Fixed block of a small air slide. Datum: front face x 0, centre line y 0, base z 0.

- Two 25 mm pistons: y ±22, z 17.5. End caps, 26 mm: outer faces x 3.1 and 89.9, on circlips in 27.2 mm grooves. The front caps' inner collar is 26 mm up to x 21.3, then tapers to 25 mm at x 22.2.
- Guide rail, 21 wide: seat z 32, M4 at x 16, 40, 54, 78.
- Moving rails above: y 12 to 22, underside z 34. Table underside: z 36. It slides 20 mm toward -x. When retracted, it is cut away behind x 50 beyond y -28.5, for the near stop, and pocketed up to z 57.5 from x 7.5 to 55 beyond y 30.5, for the stop cup's holder.
- M16x1 stop: y -41.5, z 47, held between x 56 and 74. Stop cup, 15.5 shank: y 41.5, z 47, seated at x 28. Each takes 2.5 kN along x.
- Bumper, 7 mm barbed stem: front face, y -41.5, z 18.
- Machine fixings: x 27 and 67, M6 from above or M8 from below, 12 H7 seats.
- G1/8 hoses at -y, spare ports at rear; 4 mm switches at +y.

10 bar, -20 to 60 °C. 1,500 a year.

Most of the block is one constant section, and 1,500 a year is about 140 m of bar, so it gets its own extrusion in 6063-T6. The switch grooves are part of the section. The section's side walls are milled away except for a lug at the near stop and a block at the far one.

The block is the weaker of the two: 2.5 kN x 12.5 mm on 20.5 x 15 mm is 41 MPa at its root. R2 fillets ease the corners.

The top steps down to z 33 under the moving rails, 1 mm clear of them. That leaves 2.5 mm over the 26 mm cap seats, where 10 bar makes 1 MPa x 13 / 2.5 = 5.2 MPa.

A 5 mm drilling from each side port crosses the near bore into the far one. The front cap seats run to x 21.5, past that drilling, so piston seals go in without meeting its edges. The bores are honed, then the body is anodised.

The part in CadQuery (millimetres):

```python
"""Body."""

import math
import cadquery as cq

STROKE = 20
BORE = 25
G18 = 9.728  # G1/8 to ISO 228, 28 threads an inch
STOP_THREAD = 16  # M16x1
PITCH = {3: 0.5, 4: 0.7, 5: 0.8, 6: 1, 8: 1.25, G18: 0.907, STOP_THREAD: 1}
TAP_DRILL = {3: 2.5, 4: 3.3, 5: 4.2, 6: 5, 8: 6.8, G18: 8.8, STOP_THREAD: 15}
RUN_OUT = 2  # pitches of drilled hole under a blind thread
POINT = 140  # drill point
LEAD = 0.3  # chamfer at the mouth of a hole
EDGE_BREAK = 0.3
SEAT_D, SEAT_DEEP = 12, 2.6  # H7, for 12 x 5 centring sleeves; the depth counts from the mounting face
ACCESS_D = 11
LENGTH = 93
WIDTH = 104
SIDE = WIDTH / 2
BODY_H = 34.5
FOOT_CHAMFER = 0.5
DECK_Y, DECK_Z = 31.5, 34  # the top steps down inside the lugs
TROUGH_Y, TROUGH_Z = 22.5, 33  # and again under the outer rails
LUG_X, LUG_L, LUG_Z, LUG_CHAMFER = 56, 18, 59, 1.5
ROOT_R = 2
EDGE_STOP = 4.5  # the deck's edges are broken up to this far from lug and block
BLOCK_L, BLOCK_Z = 15, 56.5  # front stop block
BORE_Y, BORE_Z = 22, 17.5
CAP_SEAT_D, CAP_SEAT_LEAD = 26, 0.4
REAR_SEAT_DEEP = 7.5
RAMP_SLOPE = math.tan(math.radians(30))
BORE_RAMP = (CAP_SEAT_D - BORE) / 2 / RAMP_SLOPE  # leads the piston seals in
CAP_RAMP = CAP_SEAT_LEAD / RAMP_SLOPE  # leads a cap's O-ring in, at the mouth and again behind the circlip groove
CLIP_EDGE, CLIP_SLOT, CLIP_GROOVE = 1.8, 1.3, 27.2  # groove to DIN 472
MOUNT_X = (27, 67)
MOUNT_HEAD_Z, MOUNT_THREAD = 22, 16  # M6 from above or M8 from below
SENSOR_Z = (BORE_Z - 5, BORE_Z + 5)  # grooves for 4 mm round proximity switches
SENSOR_Y, SENSOR_D, SENSOR_NECK, SENSOR_MOUTH, SENSOR_MOUTH_Y = 42.5, 4.3, 3.1, 5, 45
FRONT_PORT, REAR_PORT = (18, 10.5), (82.5, 21.5)  # x, z
PORT_DEEP = 7.5
CROSS_D, CROSS_END_Y = 5, 14
CROSSINGS = (FRONT_PORT, (REAR_PORT[0] + 1, REAR_PORT[1]))
FRONT_SEAT_DEEP = FRONT_PORT[0] + CROSS_D / 2 + 1  # the seat runs past the cross drilling, so no seal lip meets its edges
SPARE_PORTS = ((-41, FRONT_PORT[1]), (0, BORE_Z))  # y, z in the rear face: retract, extend
SPARE_DEEP, DUCT_D = 9.5, 6
NEAR_SHOULDER, FAR_SHOULDER = 50, 72
ROW_Y = 11.25
RAIL_GAP = 1.5
CENTRE_W = 2 * ROW_Y - RAIL_GAP
CENTRE_Z0 = 32
CENTRE_SCREW_X = (16, 40, 54, 78)
CENTRE_THREAD = 7
STOP_Y, STOP_Z = 41.5, 47
CUP_FLANGE_T = 2.5
CUP_D = 15.5
NOSE_GAP = 1.3
STEM_D = 7
STEM_L = 4.5
BARB_Z = 2
BARB_GROOVE_D = 8.2
NEAR_NOSE_X = NEAR_SHOULDER + CUP_FLANGE_T + NOSE_GAP
FAR_NOSE_X = NEAR_NOSE_X + FAR_SHOULDER - (LUG_X + LUG_L)
BLOCK_X1 = FAR_NOSE_X - STROKE - NOSE_GAP - CUP_FLANGE_T
BUMPER_AT = (-STOP_Y, 18)
CAP_X = CLIP_EDGE + CLIP_SLOT  # outer face of a cap, from the body's end
BOTH = (-1, 1)


def mirrored(half):
    """A closed outline from its +y half."""
    return [*half, *[(-y, z) for y, z in reversed(half) if y]]


def bar(points, x, length):
    """A (y, z) outline extruded from x towards the rear."""
    return cq.Workplane("YZ", origin=(x, 0, 0)).polyline(points).close().extrude(length)


def turned(points):
    """A round piece from its (radius, z) outline, revolved about z."""
    return cq.Workplane("XZ").polyline(points).close().revolve(360, (0, 0, 0), (0, 1, 0))


def point_length(d):
    return d / 2 / math.tan(math.radians(POINT / 2))


def drilled_depth(thread, deep):
    return deep + RUN_OUT * PITCH[thread]


def hole_form(*steps, lead=LEAD, point=True):
    """A hole down from z = 0 through steps of (diameter, depth), with a chamfered mouth and the drill's point."""
    mouth, (last_d, last_deep) = steps[0][0] / 2, steps[-1]
    points, top = [(0, 0), *([(mouth + lead, 0)] if lead else [])], lead
    for d, deep in steps:
        points += [(d / 2, -top), *([(d / 2, -deep)] if deep > top else [])]
        top = deep
    return turned([*points, (0, -last_deep - point * point_length(last_d))])


def tapped(thread, deep):
    return hole_form((thread, deep), (TAP_DRILL[thread], drilled_depth(thread, deep)))


def through(d, deep):
    return hole_form((d, deep), point=False)


def cap_seat(*end):
    """A cap's seat with its ramps and circlip groove, down to the (radius, z) points of its end."""
    seat_r, groove_r = CAP_SEAT_D / 2, CLIP_GROOVE / 2
    return turned([(0, 0), (seat_r + CAP_SEAT_LEAD, 0), (seat_r, -CAP_RAMP),
                   (seat_r, -CLIP_EDGE), (groove_r, -CLIP_EDGE), (groove_r, -CAP_X),
                   (seat_r + CAP_SEAT_LEAD, -CAP_X), (seat_r, -CAP_X - CAP_RAMP),
                   *end, (0, end[-1][1])])


def facing(way, form, *points):
    """The form at places on a face that looks along way."""
    return cq.Workplane().newObject([form.val().moved(cq.Plane(origin=p, normal=way).location) for p in points])


UP = (0, 0, 1)
DOWN = (0, 0, -1)
FRONT = (-1, 0, 0)
REAR = (1, 0, 0)
NEAR = (0, -1, 0)


def deck_edges():
    """The stretches (side, from x, to x) of the deck's long edges, before and behind the lug and the stop block."""
    return [(side, *span) for side, x0, x1 in ((-1, LUG_X, LUG_X + LUG_L), (1, BLOCK_X1 - BLOCK_L, BLOCK_X1)) for span in ((0, x0 - EDGE_STOP), (x1 + EDGE_STOP, LENGTH))]


# extruded section
section = mirrored([(SIDE - FOOT_CHAMFER, 0), (SIDE, FOOT_CHAMFER), (SIDE, BODY_H), (DECK_Y, BODY_H), (DECK_Y, DECK_Z), (TROUGH_Y, DECK_Z),
                    (TROUGH_Y, TROUGH_Z), (CENTRE_W / 2, TROUGH_Z), (CENTRE_W / 2, CENTRE_Z0)])  # down to the rail seat
grooves = (
    cq.Workplane("YZ")
    .pushPoints([(SENSOR_Y, z) for z in SENSOR_Z])
    .circle(SENSOR_D / 2)
    .extrude(LENGTH)
    .pushPoints([(SENSOR_Y + SIDE / 2, z) for z in SENSOR_Z])
    .rect(SIDE, SENSOR_NECK)
    .extrude(LENGTH)
    .pushPoints([(SENSOR_MOUTH_Y + SIDE / 2, z) for z in SENSOR_Z])
    .rect(SIDE, SENSOR_MOUTH)
    .extrude(LENGTH)
)
body = (
    cq.Workplane("YZ")
    .polyline(section)
    .close()
    .pushPoints([(side * BORE_Y, BORE_Z) for side in BOTH])
    .circle(BORE / 2)
    .extrude(LENGTH)
    .cut(grooves)
)

# stop lug on the near side, stop block on the far side
lug = bar([(-SIDE, BODY_H), (-DECK_Y, BODY_H), (-DECK_Y, LUG_Z), (LUG_CHAMFER - SIDE, LUG_Z), (-SIDE, LUG_Z - LUG_CHAMFER)], LUG_X, LUG_L)
block = bar([(DECK_Y, BODY_H), (SIDE, BODY_H), (SIDE, BLOCK_Z), (DECK_Y, BLOCK_Z)], BLOCK_X1 - BLOCK_L, BLOCK_L)
body = (
    body.union(lug)
    .union(block)
    .edges("|Y")
    .filter(lambda e: abs(e.Center().z - BODY_H) < 0.01 and 1 < e.Center().x < LENGTH - 1)
    .fillet(ROOT_R)
)
for side, x0, x1 in deck_edges():
    bevel = [(side * (SIDE - EDGE_BREAK), BODY_H), (side * SIDE, BODY_H), (side * SIDE, BODY_H - EDGE_BREAK)]
    body = body.cut(bar(bevel, x0, x1 - x0))
barb_seat = hole_form((STEM_D, BARB_Z), (BARB_GROOVE_D, STEM_L), (STEM_D, STEM_L))
body = (
    body.cut(facing(REAR, through(STOP_THREAD, LUG_L), (LUG_X + LUG_L, -STOP_Y, STOP_Z)))
    .cut(facing(REAR, through(CUP_D, BLOCK_L), (BLOCK_X1, STOP_Y, STOP_Z)))
    .cut(facing(FRONT, barb_seat, (0, *BUMPER_AT)))
)

# cap seats, their ramps and circlip grooves at both ends of the bores
front_seat = cap_seat((CAP_SEAT_D / 2, -FRONT_SEAT_DEEP), (BORE / 2, -FRONT_SEAT_DEEP - BORE_RAMP))
rear_seat = cap_seat((CAP_SEAT_D / 2, -REAR_SEAT_DEEP))
for way, x, seat in ((FRONT, 0, front_seat), (REAR, LENGTH, rear_seat)):
    body = body.cut(facing(way, seat, *[(x, side * BORE_Y, BORE_Z) for side in BOTH]))

# G1/8 side ports and their cross drillings
body = body.cut(facing(NEAR, tapped(G18, PORT_DEEP), *[(x, -SIDE, z) for x, z in (FRONT_PORT, REAR_PORT)]))
body = body.cut(facing(NEAR, hole_form((CROSS_D, SIDE + CROSS_END_Y), lead=0), *[(x, -SIDE, z) for x, z in CROSSINGS]))

# spare G1/8 ports in the rear face, and the duct to the front cross drilling
body = body.cut(facing(REAR, tapped(G18, SPARE_DEEP), *[(LENGTH, y, z) for y, z in SPARE_PORTS]))
body = body.cut(facing(REAR, hole_form((DUCT_D, LENGTH - FRONT_PORT[0]), lead=0), (LENGTH, *SPARE_PORTS[0])))

# mounting holes and the rail's threads
mount = hole_form((SEAT_D, SEAT_DEEP), (8, MOUNT_THREAD), (TAP_DRILL[8], MOUNT_HEAD_Z), point=False)
body = body.cut(facing(DOWN, mount, *[(x, 0, 0) for x in MOUNT_X]))
body = body.cut(facing(UP, through(ACCESS_D, CENTRE_Z0 - MOUNT_HEAD_Z), *[(x, 0, CENTRE_Z0) for x in MOUNT_X]))
body = body.cut(facing(UP, tapped(4, CENTRE_THREAD), *[(x, 0, CENTRE_Z0) for x in CENTRE_SCREW_X]))

result = body
```
